The upper arm of a toy robot has an outer plate on each side, and this is that plate. With the shoulder shaft as datum, it turns on that 5 mm steel shaft and carries the 5 mm elbow shaft 175 mm further on; two cross pieces of 3 mm board enter it at 12 mm, with a tab from 10 mm below the shaft line up to it, and at 142 mm, with a tab from 11.5 to 1.5 mm below it. It has a gap of 4.5 mm between the forearm's wall inside it and, at the shoulder, the turret's wall outside it, and when a child pushes against a blocked elbow each plate takes 45 N along the arm. The yearly need is 6,000.

A gap of 4.5 mm leaves room for one 3 mm board and about 0.7 mm of play on each side. I laser-cut the plate from MDF, with 5.25 mm holes in which the steel shafts turn freely.

The two mortises are 0.08 mm shorter than the cross pieces' tabs, so the boom holds together without glue. Round each shaft the plate is full-bodied.

Between them, two windows take out weight, which the player would otherwise have to lift. At the front window two strips of about 6.5 mm remain. The 45 N acts some 8 mm above their common centre, which gives 45 / 39 mm² + 45 × 8.3 / 250 mm³ = 2.6 MPa, against 23 for the board. The windows' corners are rounded by 0.8 mm.

The part in OpenSCAD (millimetres):

```openscad
// Boom side.

$fn = 96;

T = 3;  // MDF; set to each batch's measured board, 2.8 to 3.2, it sizes the slots anew and leaves tabs, seats and the kerf offset as they are
H = T / 2;
FIT = 0.08;  // a slot is this much tighter than its tab
SHAFT_HOLE = 5.25;
BOOM_L = 175;
GUIDE_X = 12;
BULKHEAD_X = 142;
GUIDE_TAB = [-10, 0];
BULKHEAD_TAB = [-11.5, -1.5];

function xy(p) = [p[0], p[1]];
function unit(v) = v / norm(v);

// The points that round the corner b, between its neighbours a and c.
function corner(a, b, c, r) =
    let (
        here = xy(b),
        to_a = xy(a) - here,
        to_c = xy(c) - here,
        back = unit(to_a),
        on = unit(to_c),
        half = acos(back * on) / 2,
        run = min((len(b) > 2 ? b[2] : r) / tan(half), 0.45 * norm(to_a), 0.45 * norm(to_c))
    )
    run < 0.15 ? [here] :
    let (
        centre = here + unit(back + on) * run / cos(half),
        radius = run * tan(half),
        first = here + back * run - centre,
        start = atan2(first[1], first[0]),
        turn = 180 - 2 * half,
        way = cross(back, on) < 0 ? 1 : -1,
        steps = max(2, ceil($fn * turn / 360))
    )
    [for (i = [0 : steps])
        let (angle = start + way * turn * i / steps)
        centre + radius * [cos(angle), sin(angle)]];

// A face through the points; each corner is rounded by r, or by its own third value.
module contour(points, r = 1.5) {
    n = len(points);
    polygon([for (i = [0 : n - 1])
        each corner(points[(i + n - 1) % n], points[i], points[(i + 1) % n], r)]);
}

module slot_y(x, span) {
    translate([x - T / 2, min(span) + FIT / 2])
        square([T, max(span) - min(span) - FIT]);
}

module hole(d, x = 0, y = 0) {
    translate([x, y])
        circle(d = d);
}

translate([0, 0, -H])
    linear_extrude(height = T)
        difference() {
            contour([[-12, -8], [-12, 8], [-4, 17], [38, 17], [53, 4], [133, 3.5, 10], [158, 14.5],
                     [171, 14.5], [187, 1, 5], [178, -12], [151, -20, 10], [10, -20], [-4, -16]], r = 3);
            contour([[25, -13.5], [37, -2.5], [90, -2.5], [78, -13.5]], r = 0.8);
            contour([[99, -13.5], [111, -3], [136, -3], [137.5, -13.5]], r = 0.8);
            hole(SHAFT_HOLE);
            hole(SHAFT_HOLE, BOOM_L);
            slot_y(GUIDE_X, GUIDE_TAB);
            slot_y(BULKHEAD_X, BULKHEAD_TAB);
        }
```
